- A robot vacuum cleaner sucks through a flat mouth, 96 mm wide. This part trails behind the mouth and stops dirt from slipping past under the robot.
- Datum: the floor; heights upward, in mm.
- Holder: the nozzle plate's underside is at 7 and its top at 10. A slot 1.4 wide and 96.4 long goes through it, widened to 4.2 from 8.5 upward.
- The robot's floor plate closes the slot from above at height 10.
- Motion: forward at 0.28 m/s over hard floor and short carpet, at times backward. It must give way over door sills of 15.
- It may brush over grit but must not carry any of the robot's weight.
- Dust, hair, damp floors.
- Needed: 100,000 a year.

The job is a flexible wall just above the floor. Its section is the same all along, so extruded rubber strip, cut to 96, does it without a mould for each piece.

The section is a T. The head, 4 wide and 1.5 high, fills the widened slot and is trapped when the floor plate comes down on it, so no glue is needed and a worn blade can be changed. The web is 1.2 thick, 0.2 less than the slot, and slides in from above.

It hangs 6.6 below the nozzle plate. That free length lets it fold back when a sill passes. The tip ends 0.4 above a hard floor: near enough to hold back crumbs, yet it neither drags nor lifts the robot.

The front of the tip is bevelled to leave an edge 0.4 wide. The strip is 0.4 shorter than its slot, which takes up the saw's tolerance.

The model, in FreeCAD:

```python
"""Blade. The origin is on the floor, under the middle of the slot; z runs up and the robot drives toward -x. Of MOUTH, only the last two numbers, the ends along y, count from here."""

import FreeCAD as App
import Part
from FreeCAD import Vector

FLOOR_Z = 10
MOUTH = (2, 20, -48, 48)

BLADE_SECTION = [(-2, FLOOR_Z), (-2, FLOOR_Z - 1.5), (-0.6, FLOOR_Z - 1.5), (-0.6, 1.5), (0.2, 0.4), (0.6, 0.4), (0.6, FLOOR_Z - 1.5), (2, FLOOR_Z - 1.5), (2, FLOOR_Z)]

corners = [Vector(x, MOUTH[2], z) for x, z in BLADE_SECTION]
outline = Part.Face(Part.makePolygon(corners + corners[:1]))
blade = outline.extrude(Vector(0, MOUTH[3] - MOUTH[2], 0))

result = blade
Part.show(result)
```
